The front housing of a servo gearbox carries the output shaft and bolts to the machine. z = 0 is the end face of the gearbox's steel shell, and z runs toward the output.

- Shell: 75 mm outside; seat 69 mm, with its floor at z = -15; four radial countersunk M4 screws at z = -5.6, head and thread set in sealant, as their holes run through into the gearbox. A 1 mm gasket on the end face wants squeezing to 0.8 mm.
- Inside: a carrier 53 mm across, z = -14.9 to -6.9; gears 59.2 mm across end at z = -15.5.
- Bearings 25 x 52 x 15 at z = 3.9 to 18.9 and 60.9 to 75.9, with little end play.
- Lip seal 24 x 40 x 7 from z = 77.9.
- Machine: face at z = 82.4, pilot 50 h7 x 3, four M6 on a 65 mm circle.
- Side load 1,000 N, 25 mm beyond that face.
- IP65; 3,000 a year.

The front bearing takes 1,000 x 96/57 = 1,684 N, so alignment of the two seats comes first. They share one 52 mm bore, cut from the rear in one chucking together with the spigot. The front bearing stops on a shoulder, and a circlip groove behind the rear one leaves room for a picked shim.

The walls around the bearings are 11.5 mm, too thick to die-cast soundly, so I turn it from 6061 bar. Between the bearings the bore opens to 66 mm, which takes out about 140 g and leaves 4.5 mm of wall. This relief stops short of the M6 holes.

The spigot is 15.8 mm long and bears on the seat's floor, so the gasket always ends at 0.8 mm. Its 56 mm bore clears the carrier, and a chamfer opens the mouth to 60 mm past the gears' tips. The radial threads lie 0.04 mm nearer the shoulder than the shell's holes, so the screws draw the joint shut.

CAD program (build123d, mm):

```python
"""Output housing. Here z = 0 is its shoulder, 0.8 mm nearer the output than the shell's end face."""

import math
from build123d import *

FRAME = 75
LEAD = 0.5
SLIP = 0.04  # off the diameter of a spigot
SEAT_FIT = 0.005
PITCH = {2: 0.4, 2.5: 0.45, 3: 0.5, 4: 0.7, 5: 0.8, 6: 1}  # ISO coarse threads
DRILL_POINT = 140
COVER_T = 9
HOUSING_Z, HOUSING_L = COVER_T, 97
FLANGE_Z = HOUSING_Z + HOUSING_L
FLANGE_T = 9
CLIP_PLAY = 0.1
ADAPTER_Z, ADAPTER_T = FLANGE_Z + FLANGE_T, 2.6
GASKET_SQUEEZED = 0.8
RING_Z = ADAPTER_Z + ADAPTER_T + GASKET_SQUEEZED
RADIAL_AT = 5.6
RADIAL_DRAW = 0.04  # their threads lie so much nearer the shoulder than the countersinks, so that the heads draw each joint shut
RING_L, RING_SEAT_D, RING_SEAT_L = 43, 69, 15
GEAR_SPIGOT_L = RING_SEAT_L + GASKET_SQUEEZED  # each spigot bears on the floor of its seat, which sets the gasket's squeeze; it enters before the teeth meet
NOSE_Z = RING_Z + RING_L + GASKET_SQUEEZED
NOSE_RADIAL_AT = RADIAL_DRAW - RADIAL_AT - GASKET_SQUEEZED
NOSE_ROOM_D, NOSE_ROOM_END, NOSE_RELIEF_D = 56, -4, 66
NOSE_MOUTH = 2  # a chamfer that opens the carrier's room past the planets' tips
NOSE_CLIP_D, NOSE_CLIP_T, NOSE_GROOVE_W, NOSE_GROOVE_AT = 55, 2, 2.15, 0.5  # DIN 472 52 x 2
SHIM_T = 0.5
OUTPUT_BEARING = (25, 52, 15)  # 6205
BEARING_SPAN = 42
NOSE_SEAT_D = OUTPUT_BEARING[1] - SEAT_FIT
INNER_BEARING_Z = NOSE_Z + NOSE_GROOVE_AT + NOSE_CLIP_T + SHIM_T + CLIP_PLAY
OUTER_BEARING_Z = INNER_BEARING_Z + OUTPUT_BEARING[2] + BEARING_SPAN
SEAL = (24, 40, 7)  # its track lies below the bearing's seat
NOSE_SHOULDER_D, NOSE_LAND_D, NOSE_LAND_L = 46, 36, 2
SEAL_Z = OUTER_BEARING_Z + OUTPUT_BEARING[2] + NOSE_LAND_L
NOSE_PILOT_D, NOSE_PILOT_H, NOSE_PCD, NOSE_THREAD, NOSE_DRILL = 50, 3, 65, 12, 15
NOSE_L = SEAL_Z + SEAL[2] + LEAD - NOSE_PILOT_H - NOSE_Z
UP = (Align.CENTER, Align.CENTER, Align.MIN)


def polar(radius, angle):
    return radius * math.cos(math.radians(angle)), radius * math.sin(math.radians(angle))


def circle_of(diameter, count, first=0):
    return [polar(diameter / 2, first + 360 * i / count) for i in range(count)]


NOSE_HOLES = circle_of(NOSE_PCD, 4, 45)
RADIAL_ANGLES = (0, 90, 180, 270)


def half_section(points):
    """Half of a turned section, from (diameter, z) corners; a third figure is a corner's radius."""
    with BuildSketch(Plane.XZ) as section:
        Polygon(*[(p[0] / 2, p[1]) for p in points], align=None)
        for d, z, radius in [p for p in points if len(p) > 2]:
            fillet(section.vertices().sort_by_distance((d / 2, z, 0))[0], radius)
    return section.sketch


def radial(angle, radius, z):
    """A place on the outside at that angle from +x, with its z pointing outward and its y along the axis."""
    return Plane(origin=(*polar(radius, angle), z), x_dir=(*polar(1, angle + 90), 0), z_dir=(*polar(1, angle), 0)).location


def drilled(d, depth, mouth=0, thread=0, thread_depth=0):
    """A blind hole going down from z = 0, with the drill's point, a countersink and a plain thread."""
    top = thread or d
    wall = [(mouth, 0), (top, -(mouth - top) / 2)] if mouth else [(top, 0)]
    if thread:
        wall += [(thread, -thread_depth), (d, -thread_depth)]
    with BuildPart() as hole:
        revolve(half_section([(0, 0), *wall, (d, -depth), (0, -depth - d / 2 / math.tan(math.radians(DRILL_POINT / 2)))]), Axis.Z)
    return hole.part


def tapped(size, thread_depth, depth, mouth=0):
    return drilled(size - PITCH[size], depth, mouth or 1.1 * size, size, thread_depth)


def gear_spigot(root, way):
    """(diameter, z) corners from the outside of a gearbox end piece, over its shoulder, to the end of its spigot."""
    d = RING_SEAT_D - SLIP
    return [(FRAME, root), (d, root), (d, root + way * (GEAR_SPIGOT_L - LEAD)), (d - 2 * LEAD, root + way * GEAR_SPIGOT_L)]


NOSE_RELIEF = (INNER_BEARING_Z + OUTPUT_BEARING[2] + 1 - NOSE_Z, OUTER_BEARING_Z - 1 - NOSE_Z)


def nose_bore():
    """(diameter, z) corners from the rear: the carrier's room with its mouth, one seat for both bearings, their shoulder, the land and the seal's seat."""
    seat, shoulder, end = NOSE_SEAT_D, OUTER_BEARING_Z + OUTPUT_BEARING[2] - NOSE_Z, NOSE_L + NOSE_PILOT_H
    return [(NOSE_ROOM_D + 2 * NOSE_MOUTH, -GEAR_SPIGOT_L), (NOSE_ROOM_D, NOSE_MOUTH - GEAR_SPIGOT_L), (NOSE_ROOM_D, NOSE_ROOM_END),
            (seat + 2 * LEAD, NOSE_ROOM_END), (seat, NOSE_ROOM_END + LEAD), (seat, shoulder),
            (NOSE_SHOULDER_D, shoulder), (NOSE_SHOULDER_D, shoulder + LEAD), (NOSE_LAND_D, shoulder + LEAD), (NOSE_LAND_D, SEAL_Z - NOSE_Z),
            (SEAL[1], SEAL_Z - NOSE_Z), (SEAL[1], end - 2 * LEAD), (SEAL[1] + 2 * LEAD, end)]


def nose_face():
    d = NOSE_PILOT_D
    return [(d - 2 * LEAD, NOSE_L + NOSE_PILOT_H), (d, NOSE_L + NOSE_PILOT_H - LEAD), (d, NOSE_L), (FRAME - 2 * LEAD, NOSE_L), (FRAME, NOSE_L - LEAD)]


seat, (start, end) = NOSE_SEAT_D, NOSE_RELIEF
with BuildPart() as nose:
    revolve(half_section([*nose_bore(), *nose_face(), *gear_spigot(0, -1)]), Axis.Z)
    revolve(half_section([(0, start), (NOSE_RELIEF_D, start), (NOSE_RELIEF_D, end), (seat + 2 * LEAD, end), (seat, end + LEAD), (0, end + LEAD)]), Axis.Z, mode=Mode.SUBTRACT)
    with Locations((0, 0, NOSE_GROOVE_AT)):
        Cylinder(NOSE_CLIP_D / 2, NOSE_GROOVE_W, align=UP, mode=Mode.SUBTRACT)
    with Locations(*[(*at, NOSE_L) for at in NOSE_HOLES]):
        add(tapped(6, NOSE_THREAD, NOSE_DRILL), mode=Mode.SUBTRACT)
    with Locations(*[radial(a, FRAME / 2, NOSE_RADIAL_AT) for a in RADIAL_ANGLES]):
        Hole(4 / 2, (FRAME - NOSE_ROOM_D) / 2 + 1)

result = nose.part
```
